Datum: the inner ceiling of the bonnet, with the stem backed fully off against it. Heights in mm.
- Job: a setting screw. Turned by a knob, it moves down 9 mm and loads a spring with up to 1,100 N.
- Bonnet: M10 x 1 thread from 0 to 9.5, a 30 mm room below. The stem must not screw out upward.
- Knob insert: M10 x 1, from 18.5 to 26.5, with a 5 mm lock nut on top. The insert may be relocked up to 5 lower.
- While the nut is tightened, the stem must be held from above with a 4 mm hex key.
- Button below: a 6.5 dimple ending in a 140° cone, its apex at -7.18. They should meet after one turn down.
- Greased, indoors; abuse torque 5 N m. 4,000 a year.

A screw that turns under 1,100 N wants a hard tip and a clean thread. C45 bar is turned and threaded, the tip hardened and the whole zinc-plated.

The stem goes in from inside the bonnet. A 13 mm collar, 2 mm thick, then meets the ceiling and stops it from screwing out. Next to the collar the shank is relieved to 8.6 mm for the threading tool; at 5 N m its torsional stress is only 40 MPa.

The thread runs to 32.5 mm, 1 mm past the lock nut, and serves bonnet, insert and nut alike. A hex socket 4 mm deep in the top takes the key.

The tip is a ball of 3 mm radius on a 6 mm shank. In the 140° dimple it touches at 1.0 mm radius, which keeps friction low. Its centre lies 2.99 mm below the collar's stop face, so it meets the button after exactly one turn.

The model, in build123d:

```python
"""Stem. The collar's stop face lies at z = 0."""

from math import radians, sin, tan
from build123d import *

CEILING_Z = 98.5
PLATE_Z = 54
BUTTON_H = 3
DIMPLE_D = 6.5
DIMPLE_H = 1.5
STEM_THREAD = 10
STEM_PITCH = 1
STEM_RELIEF_D = 8.6
RELIEF = 2
STEM_Z = 130
FREE_TURNS = 1
COLLAR_D, COLLAR_H, TIP_R = 13, 2, 3
KEY_AF, KEY_DEPTH, KEY_PILOT, KEY_DRILLED = 4.05, 4, 4.1, 5  # a 4 mm hex key holds the stem while the knob is locked
POINT_ANGLE = 140  # of a carbide drill
COLLAR_Z = CEILING_Z - FREE_TURNS * STEM_PITCH
RANGE_SPRING = {"wire": 4.5, "outer": 26, "active_coils": 3.2, "free_length": 37.1, "fitted_length": 37,
                "grade": "EN 10270-1 DH, 1690 MPa", "preset_length": 27}  # ends ground square; the free length holds after presetting
BUTTON_Z = PLATE_Z + RANGE_SPRING["fitted_length"]
DIMPLE_Z = BUTTON_Z + BUTTON_H - DIMPLE_H - DIMPLE_D / 2 / tan(radians(POINT_ANGLE / 2))
TIP_Z = DIMPLE_Z + TIP_R / sin(radians(POINT_ANGLE / 2))  # centre of the stem's round tip
ON_END = (Align.CENTER, Align.CENTER, Align.MIN)


def rod(d, low, high, mode=Mode.ADD):
    with Locations((0, 0, low)):
        Cylinder(d / 2, high - low, align=ON_END, mode=mode)


def bore(d, low, high):
    rod(d, low, high, Mode.SUBTRACT)


def rims(piece, *places):
    """The round edges at each (diameter, height)."""
    circles = piece.edges().filter_by(GeomType.CIRCLE)
    return [e for e in circles for d, z in places if abs(e.radius - d / 2) + abs(e.arc_center - Vector(0, 0, z)) < 0.001]


top, tip = STEM_Z - COLLAR_Z, TIP_Z - COLLAR_Z - TIP_R
with BuildPart() as stem:
    rod(2 * TIP_R, tip + TIP_R, -COLLAR_H)
    with Locations((0, 0, tip + TIP_R)):
        Sphere(TIP_R, arc_size2=0, align=(Align.CENTER, Align.CENTER, Align.MAX))
    rod(COLLAR_D, -COLLAR_H, 0)
    rod(STEM_RELIEF_D, 0, RELIEF)
    rod(STEM_THREAD, RELIEF, top)
    chamfer(rims(stem, (STEM_THREAD, top)), 0.7)
    chamfer(rims(stem, (COLLAR_D, 0), (COLLAR_D, -COLLAR_H)), 0.3)
    fillet(rims(stem, (2 * TIP_R, -COLLAR_H)), 0.5)
    bore(KEY_PILOT, top - KEY_DRILLED, top)
    with BuildSketch(Plane.XY.offset(top)):
        RegularPolygon(KEY_AF / 2, 6, major_radius=False)
    extrude(amount=-KEY_DEPTH, mode=Mode.SUBTRACT)

result = stem.part
```
